A drawing robot lowers its marker by 5.8 mm in a sliding sleeve, described here parked, from the marker's axis at the floor. The fixed guide's bore is 20.25 mm at its mouth, z 31.4, and 19.8 mm at a step at z 11; a hole of 18.2 mm, narrowing to 18.0, leads on down. The guide is open toward +y and slotted 2.7 mm wide toward ±x. A cam, x 5.5 to 10.5 on a shaft at y 18, holds the sleeve up at z 26. Two 5 mm springs press down from a deck at z 31.5, at (±16.3, 0), and need seats at z 20.2. Inside sit a soft gripper in a 14.6 mm seat, z 15 to 20, and rings in a 17.6 mm bore above it, to z 31. A 12 mm marker with an 8 mm neck is pushed in with up to 30 N. 50,000 a year.

Acetal slides dry and is stiff enough for a thin sleeve, so all of it is one moulding.

It touches the guide only at its rim, 19.9 mm, and its nose, 17.8 mm. These lie 24 mm apart and keep the marker upright. A shoulder at z 16.8 lands on the guide's step after exactly 5.8 mm. The gripper rests on a 1.2 mm ledge with an 11.5 mm hole for the marker's neck.

An arm, 3 mm wide and 5 mm high, reaches through the guide's open side and lies on the cam. The cam bears it 19.8 mm from the marker's axis, so a push of 30 N tilts the sleeve with 30 × 19.8 = 594 N mm, which rim and nose take with about 25 N each. A rib leads the arm's moment down the wall. I expect 37 MPa in the arm, above acetal's lasting limit but below yield, and only for a moment; this is to be tested.

Necks 2.2 mm thick pass the slots and carry the spring cups.

The part in build123d (millimetres):

```python
"""Marker holder. Slides in the base's guide at its rim and at its nose. Parked, its arm lies on the cam's dwell, which bears the push that seats a marker;
its shoulder lands on the base, its spring cups on the deck."""

import math
from build123d import *

SIDES = (1, -1)  # left, right
DRAFT = 0.6
RIB = 1.6
DECK_Z = 31.5
LIFT_Z = 17
ROCKER_HUB = 6
MARKER_RISE = 6
MARKER_STROKE = 5.8
LASH = 0.5
SLIDE_TOP = DECK_Z - LASH
CUP_D = 7.8
CUP_BORE = 5.4
MARKER_CUP = (16.3, 0)
MARKER_SEAT = 20.2
HOLDER_D, HOLDER_BORE, NOSE_D, NOSE_BORE, NOSE_HOLE = 19.9, 17.6, 17.8, 14.6, 11.5
HOLDER_LOW = 6.8
GUIDE_STEP = 11
NECK_T = 2.2
GRIPPER_Z = 15
GRIPPER_H = 5
FUNNEL_Z = GRIPPER_Z + GRIPPER_H
FOLLOWER_ARM, ARM_CORE, ARM_RIB = [(2, 9.2), (6.8, 11.3), (6.8, 20.5), (9.8, 20.5), (9.8, 9), (8.3, 4.5)], (7.2, 8.6), 11.3
BOTTOM = (Align.CENTER, Align.CENTER, Align.MIN)
TOP = (Align.CENTER, Align.CENTER, Align.MAX)
CUT = Mode.SUBTRACT


def both_sides(*points):
    return [(s * x, y) for x, y in points for s in SIDES]


def lean(height):
    """How far a drafted wall leans over a height."""
    return abs(height) * math.tan(math.radians(DRAFT))


def oblong(x0, x1, y0, y1, corner=0):
    with BuildSketch() as sketch:
        with Locations(((x0 + x1) / 2, (y0 + y1) / 2)):
            if corner:
                RectangleRounded(abs(x1 - x0), abs(y1 - y0), corner)
            else:
                Rectangle(abs(x1 - x0), abs(y1 - y0))
    return sketch.sketch


def pad(at, size, corner=0, grow=0):
    (x, y), (w, h) = at, (size[0] / 2 + grow, size[1] / 2 + grow)
    return oblong(x - w, x + w, y - h, y + h, corner and corner + grow)


def rounded_polygon(corners, radius=0):
    """Corners are (x, y) or (x, y, radius)."""
    points = [c[:2] for c in corners]
    if sum(a[0] * b[1] - b[0] * a[1] for a, b in zip(points, points[1:] + points[:1])) < 0:
        points.reverse()
    with BuildSketch() as sketch:
        Polygon(*points, align=None)
        for x, y, *own in corners:
            if r := own[0] if own else radius:
                fillet(sketch.vertices().sort_by_distance((x, y, 0))[0], r)
    return sketch.sketch


def drafted(outlines, root, tip, mode=Mode.ADD):
    """Extrudes outlines from the height root to the height tip, narrowing by the draft."""
    solids = []
    for outline in outlines if isinstance(outlines, list) else [outlines]:
        for face in outline.faces():
            solid = Solid.extrude(face.moved(Pos(0, 0, root)), (0, 0, tip - root))
            walls = [f for f in solid.faces() if abs(f.normal_at().Z) < 0.5]
            solids.append(solid.draft(walls, Plane((0, 0, root), z_dir=(0, 0, tip - root)), DRAFT))
    add(solids, mode=mode)


def posts(points, d, root, tip, mode=Mode.ADD):
    """Drafted round posts, or cored holes, d across at the tip."""
    radii = (d / 2 + lean(tip - root), d / 2)
    with Locations(*[(x, y, min(root, tip)) for x, y in points]):
        Cone(*(radii if tip > root else radii[::-1]), abs(tip - root), align=BOTTOM, mode=mode)


def lead_in(points, d, z, way, size=0.3):
    """Chamfers the mouth, at height z, of holes that run in the given way along z."""
    radii = (d / 2 + size, d / 2 - size)
    with Locations(*[(x, y, z) for x, y in points]):
        Cone(*radii[::way], 2 * size, align=BOTTOM if way > 0 else TOP, mode=CUT)


def section(points, arcs=(), corners=()):
    """A closed section (radius, height) in the XZ plane. The points numbered in arcs lie midway on arcs; corners are (number, radius)."""
    with BuildSketch() as sketch:
        with BuildLine():
            for k, point in enumerate(points):
                after = (k + 1) % len(points)
                if after in arcs:
                    ThreePointArc(point, points[after], points[(k + 2) % len(points)])
                elif k not in arcs:
                    Line(point, points[after])
        make_face()
        for k, r in corners:
            fillet(sketch.vertices().sort_by_distance((*points[k], 0))[0], r)
    return sketch.face().moved(Plane.XZ.location)


def spring_bores(at, seat):
    posts(both_sides(at), CUP_BORE, SLIDE_TOP, seat, CUT)
    lead_in(both_sides(at), CUP_BORE + 2 * lean(SLIDE_TOP - seat), SLIDE_TOP, -1, 0.25)


shoulder, ledge, cup_foot = GUIDE_STEP + MARKER_STROKE, GRIPPER_Z - 1.2, MARKER_SEAT - 1.5
outer, nose, bore, seat = HOLDER_D / 2, NOSE_D / 2, HOLDER_BORE / 2, NOSE_BORE / 2
outside = section([(0, HOLDER_LOW), (nose - 0.4, HOLDER_LOW), (nose, HOLDER_LOW + 0.4), (nose + lean(shoulder - HOLDER_LOW), shoulder),
                   (outer - lean(SLIDE_TOP - shoulder), shoulder), (outer, SLIDE_TOP), (0, SLIDE_TOP)])
inside = section([(0, HOLDER_LOW), (seat + 0.3, HOLDER_LOW), (seat + 0.2, ledge), (NOSE_HOLE / 2, ledge), (NOSE_HOLE / 2, GRIPPER_Z), (seat, GRIPPER_Z),
                  (seat + 0.06, FUNNEL_Z), (bore - lean(SLIDE_TOP - FUNNEL_Z), FUNNEL_Z), (bore, SLIDE_TOP - 0.3), (bore + 0.25, SLIDE_TOP), (0, SLIDE_TOP)])
with BuildPart() as holder:
    revolve(outside, Axis.Z)
    drafted(rounded_polygon(FOLLOWER_ARM), SLIDE_TOP, LIFT_Z + ROCKER_HUB / 2 + MARKER_RISE)
    drafted(oblong(0, ARM_RIB, -RIB / 2, RIB / 2).moved(Rot(0, 0, 45)), SLIDE_TOP, shoulder + 1)  # leads the arm's moment down the wall
    drafted(pad((0, 0), (2 * MARKER_CUP[0], NECK_T)), SLIDE_TOP, cup_foot + 0.2)
    posts(both_sides(MARKER_CUP), CUP_D, SLIDE_TOP, cup_foot)
    revolve(inside, Axis.Z, mode=CUT)
    spring_bores(MARKER_CUP, MARKER_SEAT)
    posts([ARM_CORE], 2, SLIDE_TOP, SLIDE_TOP - 3, CUT)

result = holder.part
```
